Under a row of ten heated microscope slides, spent fluid has to be caught and led to a hose. The catcher lies on a steel plate inside a staining assembly that tilts 5°.

Datum: middle of the row, and the assembly's long axis; positive is the low side.

- The plate reaches ±179.5 mm along the row and from −78 to +36 mm across it.
- Ten M4 screws rise through it at 33 mm pitch, 23 mm to the high side of the axis. They clamp a heater support standing inside the catcher, 326 mm long, from −55 to +14.5 mm across.
- Fluid falls as far as the low ends of the slides, at +7 mm.
- Gear wheels over the ends, at +26 mm, come down to 7 mm above the plate. Their inner faces are 337 mm apart. Inside them, hubs come down to 10 mm.
- A bracket stands at −84 mm on the high side.
- The drain fitting has an M8 stem and a nut below.
- Warm buffer, alcohol and dewaxing fluid. 1,200 a year.

The gears decide the outline. A length of 336 mm passes between their faces when cold, with 0.5 mm at each end, and a 9 mm rim would stay 1 mm under the hubs. Warm, a tray with that rim all round could rub on the gears: polypropylene grows by about 0.15 mm per metre and kelvin, so 20 K adds 0.336 × 0.15 × 20 = 1 mm, the whole gap, and the forming tolerance comes on top. So both end rims are trimmed down to 6 mm from +18 to +34 mm, which leaves 1 mm under the gears. The liquid in a full tray stands at most 5.8 mm above the plate there, so no capacity is lost.

Across the row the tray is 146 mm wide, centred on the axis, so it overhangs the plate on the low side. The 8.2 mm drain hole goes there, 59 mm from the axis, where the nut has free space below and the tilt brings the fluid. With the 5° slope, a 7 mm inside depth holds a wedge of liquid 80 mm wide: 0.5 × 7 × 80 × 330 mm, about 90 mL, before it spills.

I thermoform it in polypropylene, which resists the fluids. A shallow open shape suits the process, and 1,200 a year need only a simple tool. The walls lean 12° to release, with rounded corners so that the 2 mm sheet does not thin sharply.

Ten 4.5 mm holes pass the heater screws. They lie uphill of the full pool, but run-off can still reach them, so the joint above them must be sealed.

CAD program (build123d, mm):

```python
"""Drip tray."""

import math
from build123d import *

X, Y, Z = Vector(1, 0, 0), Vector(0, 1, 0), Vector(0, 0, 1)
ADD = Mode.ADD
CUT = Mode.SUBTRACT
CLEAR = {2.5: 2.9, 3: 3.4, 4: 4.5, 5: 5.5, 6: 6.6, 8: 9}  # clearance holes, ISO 273
SLIDE_PITCH = 33
SLIDES = [135 + SLIDE_PITCH * k for k in range(10)]
MIDDLE = sum(SLIDES) / len(SLIDES)
PAD_V = -23
DRIP_TRAYS = {"cabinet": (290, 620, 18, 3), "stainer": (336, 146, 9, 2)}  # length, width, height, wall


def sin(degrees):
    return math.sin(math.radians(degrees))


def tan(degrees):
    return math.tan(math.radians(degrees))


def outline(*corners):
    """A sketch through corners (u, v) or (u, v, radius)."""
    runs = []
    for before, here, after in zip([corners[-1], *corners], corners, [*corners[1:], corners[0]]):
        p = Vector(*here[:2])
        if len(here) < 3 or not here[2]:
            runs.append((p, None, p))
            continue
        a, b = (Vector(*before[:2]) - p).normalized(), (Vector(*after[:2]) - p).normalized()
        half = a.get_angle(b) / 2
        runs.append((p + a * (here[2] / tan(half)), p + (a + b).normalized() * (here[2] / sin(half) - here[2]), p + b * (here[2] / tan(half))))
    edges = []
    for run, following in zip(runs, [*runs[1:], runs[0]]):
        edges += [] if run[1] is None else [Edge.make_three_point_arc(*run)]
        edges += [Edge.make_line(run[2], following[0])] if (run[2] - following[0]).length > 1e-6 else []
    return Face(Wire(edges))


def rect(u0, u1, v0, v1, radius=0):
    return outline((u0, v0, radius), (u1, v0, radius), (u1, v1, radius), (u0, v1, radius))


def oblong(u, v, length, width, radius=0):
    return rect(u - length / 2, u + length / 2, v - width / 2, v + width / 2, radius)


def disc(u, v, d):
    return Face(Wire.make_circle(d / 2, Plane((u, v, 0))))


def across(axis, at):
    """The sketch plane across an axis: (y, z) across x, (x, z) across y, (x, y) across z."""
    return {"x": Plane.YZ.offset(at), "y": Plane.XZ.offset(-at), "z": Plane.XY.offset(at)}[axis]


def pad(axis, sketches, start, end, mode=ADD):
    """Extrudes sketches along an axis, from start to end."""
    sketches = sketches if isinstance(sketches, list) else [sketches]
    extrude([across(axis, start) * s for s in sketches], amount=abs(end - start), dir={"x": X, "y": Y, "z": Z}[axis] * math.copysign(1, end - start), mode=mode)


def ruled(axis, levels):
    """A solid with straight flanks through (place along the axis, sketch)."""
    return Solid.make_loft([(across(axis, at) * sketch).outer_wire() for at, sketch in levels], ruled=True)


def bores(axis, spots, d, start, end, mode=CUT):
    """Round holes along an axis, or pins if they are added."""
    pad(axis, [disc(*s, d) for s in spots], start, end, mode)


def tray_body(kind, inside, beyond=0):
    """A shallow tray's outside, or the room in it, which may run on beyond its rim."""
    length, width, height, wall = DRIP_TRAYS[kind]
    levels = [(z, wall * inside + (height - z) * tan(12)) for z in (wall * inside, height + beyond)]
    body = ruled("z", [(z, oblong(0, 0, length - 2 * d, width - 2 * d, 14 - d)) for z, d in levels])
    return body.fillet(2 + wall * (not inside), body.faces().sort_by(Axis.Z)[0].edges())


def other_end(u):
    return 2 * MIDDLE - u


def drain_spot():
    return other_end(140), 59


with BuildPart() as tray:
    add(tray_body("stainer", False))
    add(tray_body("stainer", True), mode=CUT)
    bores("z", [(u - MIDDLE, PAD_V) for u in SLIDES], CLEAR[4], 0, 2)
    bores("z", [(drain_spot()[0] - MIDDLE, drain_spot()[1])], 8.2, 0, 2)
    pad("x", rect(18, 34, 6, 12, 2), -170, 170, CUT)  # both end rims pass under the gears

result = tray.part
```
